- Sits between a servo motor and the square housing of its coupling and centres one on the other.
- Datum: the shaft's axis, on the housing's top face.
- Housing: 60 mm square, 40 mm bore, M5 threads 11.5 mm deep at ±24.75 mm both ways.
- Motor: 60 mm square flange, 6.5 mm thick, with a pilot 50 mm across and 3 mm high and M5 holes at the same places. Mass 1.6 kg.
- The shaft is 30 mm long and must reach 16 to 18 mm below the datum.
- The coupling, 32 mm across, is fitted to the shaft first and goes in with the motor.
- Peak torque: 1.9 N m.
- Yearly need: 200.

The motor's pilot is 50 mm and the housing's bore 40 mm, so the plate is a step between two diameters. The top has a 50 mm bore, 4 mm deep, which leaves 1 mm under the pilot so that the flange seats on its face. Below, a 40 mm spigot reaches 2 mm into the housing.

A 35 mm hole through the middle lets the 32 mm coupling pass with 1.5 mm all round, and the spigot keeps a 2.5 mm wall. A thickness of 13.5 mm puts the shaft's end 16.5 mm below the housing's top.

Four 5.5 mm holes let the motor's own screws run through into the housing. M5 × 30 leaves 10 mm in the thread, so the plate needs no screws of its own. It is milled from 6061, with the same 3 mm corners as the motor.

CAD program (CadQuery, mm):

```python
"""Motor plate."""

import cadquery as cq

CLEAR = {2: 2.4, 2.5: 2.9, 3: 3.4, 4: 4.5, 5: 5.5, 6: 6.6, 8: 9}
LEAD_IN = 0.5
SHAFT_PLAY = 0.04  # comes off each spigot
BOSS = 40
SERVO = dict(half=30, corner=3, holes=24.75, pilot=50, pilot_height=3)
MOTOR_PLATE = 13.5
SPIGOT = 2
COUPLING = dict(d=32)

r = (BOSS - SHAFT_PLAY) / 2

# square plate with its spigot
plate = (
    cq.Workplane("XY")
    .rect(2 * SERVO["half"], 2 * SERVO["half"])
    .extrude(MOTOR_PLATE)
    .edges("|Z")
    .fillet(SERVO["corner"])
    .faces("<Z")
    .workplane()
    .circle(r)
    .extrude(SPIGOT)
    .faces("<Z")
    .edges()
    .chamfer(LEAD_IN)
)

# bore for the servo's pilot, with its lead-in
plate = (
    plate.faces(">Z")
    .workplane(origin=(0, 0, MOTOR_PLATE))
    .hole(SERVO["pilot"], SERVO["pilot_height"] + 1)
    .faces(">Z")
    .edges(cq.selectors.RadiusNthSelector(-1))
    .chamfer(LEAD_IN)
)

# coupling pocket and motor holes
plate = (
    plate.faces(">Z")
    .workplane(origin=(0, 0, MOTOR_PLATE))
    .hole(COUPLING["d"] + 3)
    .faces(">Z")
    .workplane(origin=(0, 0, MOTOR_PLATE))
    .rarray(2 * SERVO["holes"], 2 * SERVO["holes"], 2, 2)
    .hole(CLEAR[5])
)

result = plate
```
